A two-wheel robot needs something to slide on in front of and behind its axle. Please design that support; one shape serves both ends.

Take the plate's underside at the hole's centre as datum, z up. The hole is 13 mm across, through a sheet that is nominally 3 mm thick but may be anything from 2.3 to 3.7 mm. The plate's rim is 10 mm from the hole's centre. The floor is at z = -13.5 with a nominal sheet, and rises to -12.8 with the thickest one. With the plate level the support must not touch the floor, or the tyres lose their load, yet the robot should rock by no more than 2 degrees; the axle is 55 mm away.

The floor pushes up with 1.3 N and drags sideways with 0.4 N. Boards may lie on the deck, so stand no more than 1 mm above it. Children fit it by thumb, without glue or tools. Floors are smooth, indoors and dusty. We need 2,000 a year.

HDPE slides well and survives being pressed in, and 2,000 a year suits injection moulding. I make the support an open cup that narrows downward, so a two-plate mould needs no slides.

The tip is a 6 mm ball end at z = -12.5. That leaves 1 mm to the floor, or 0.3 mm with the thickest sheet, and lets the robot rock by 1 mm in 55 mm, about 1 degree, or 1.8 degrees with the thinnest sheet.

A 16 mm collar under the plate takes the floor's push, so the press fit doesn't have to. The neck is 12.8 mm across and carries three ribs that stand 0.15 mm beyond the hole's wall. Its 0.85 mm wall can bow as they enter. The ribs grip over the lowest 1.5 mm, which is inside even a 2.3 mm sheet, then taper off as a lead-in. The neck is 3 mm long: flush in a nominal sheet and 0.7 mm proud of the thinnest.

The part in CadQuery (millimetres):

```python
"""Skid."""

from math import radians, sqrt, tan
import cadquery as cq

DRAFT = 0.6  # degrees, on moulded walls
LEAN = tan(radians(DRAFT))
LEAD = 0.3  # lead-in chamfers
PLATE_T = 3
SKID_HOLE_D = 13
TYRE_D = 43
SKID_WALL, SKID_FILLET = 0.85, 0.3
SKID_STEP_Z, SKID_STEP_D = -3.5, 10  # where the inner wall steps in
SKID_CONE_Z, SKID_TIP_BORE = -6, 3.6
SKID_PLAY = 0.2  # of the neck in its hole, between the ribs
SKID_RIBS, SKID_RIB_D, SKID_GRIP = 3, 1, 0.15  # round ribs, pressed in by so much as the thin neck bows
SKID_RIB_H = 1.5  # they grip within the thinnest sheet, 2.3, and run out to the rim as a lead-in
SKID_COLLAR_D, SKID_COLLAR_T = 16, 1.2  # takes the floor's push
SKID_TIP_D, SKID_TAPER = 6, 0.1
SKID_CLEAR = 1  # over the floor, which must be flat: the tyres stay loaded with a thick sheet, and it rocks by only 1 degree each way
MOTOR_H = 10
AXLE_Z = TYRE_D / 2
DECK_Z = AXLE_Z - MOTOR_H / 2
UNDER_Z = DECK_Z - PLATE_T

seat, tip, bore = (SKID_HOLE_D - SKID_PLAY) / 2, SKID_TIP_D / 2, SKID_TIP_BORE / 2
ball_z, rib = SKID_CLEAR - UNDER_Z + tip, SKID_RIB_D / 2
step = (seat - SKID_WALL - (PLATE_T - SKID_STEP_Z) * LEAN, SKID_STEP_Z)
neck, armpit = (tip + SKID_TAPER, SKID_CONE_Z - SKID_WALL / 2), (seat, -SKID_COLLAR_T)
diagonal = sqrt(0.5)

skid = (
    cq.Workplane("XZ")
    .polyline([
        (tip, ball_z), neck, (seat - SKID_TAPER, SKID_STEP_Z - SKID_WALL / 2), armpit,  # outside
        (SKID_COLLAR_D / 2, -SKID_COLLAR_T), (SKID_COLLAR_D / 2, 0), (seat, 0),  # collar
        (seat, PLATE_T - LEAD), (seat - LEAD / 2, PLATE_T),  # neck with its lead-in
        (seat - SKID_WALL, PLATE_T), step, (SKID_STEP_D / 2, SKID_STEP_Z), (bore + SKID_TAPER, SKID_CONE_Z), (bore, ball_z),  # inside
    ])
    .threePointArc((bore * diagonal, ball_z - bore * diagonal), (0, ball_z - bore))
    .lineTo(0, ball_z - tip)
    .threePointArc((tip * diagonal, ball_z - tip * diagonal), (tip, ball_z))
    .close()
    .revolve(360, (0, 0), (0, 1))
    .edges("%CIRCLE")
    .filter(lambda e: any(abs(e.radius() - r) < 1e-3 and abs(e.Center().z - z) < 1e-3 for r, z in (step, neck, armpit)))
    .fillet(SKID_FILLET)
)

# ribs, drawn as moulded
rib_body = (
    cq.Workplane("XZ")
    .polyline([(0, 0), (rib, 0), (rib, SKID_RIB_H), (rib - LEAD, PLATE_T - LEAD), (0, PLATE_T - LEAD)])
    .close()
    .revolve(360, (0, 0), (0, 1))
    .val()
)
ribs = (
    cq.Workplane("XY")
    .polarArray(SKID_HOLE_D / 2 + SKID_GRIP - rib, 90, 360, SKID_RIBS)
    .eachpoint(lambda loc: rib_body.moved(loc), True)
)

result = skid.union(ribs)
```
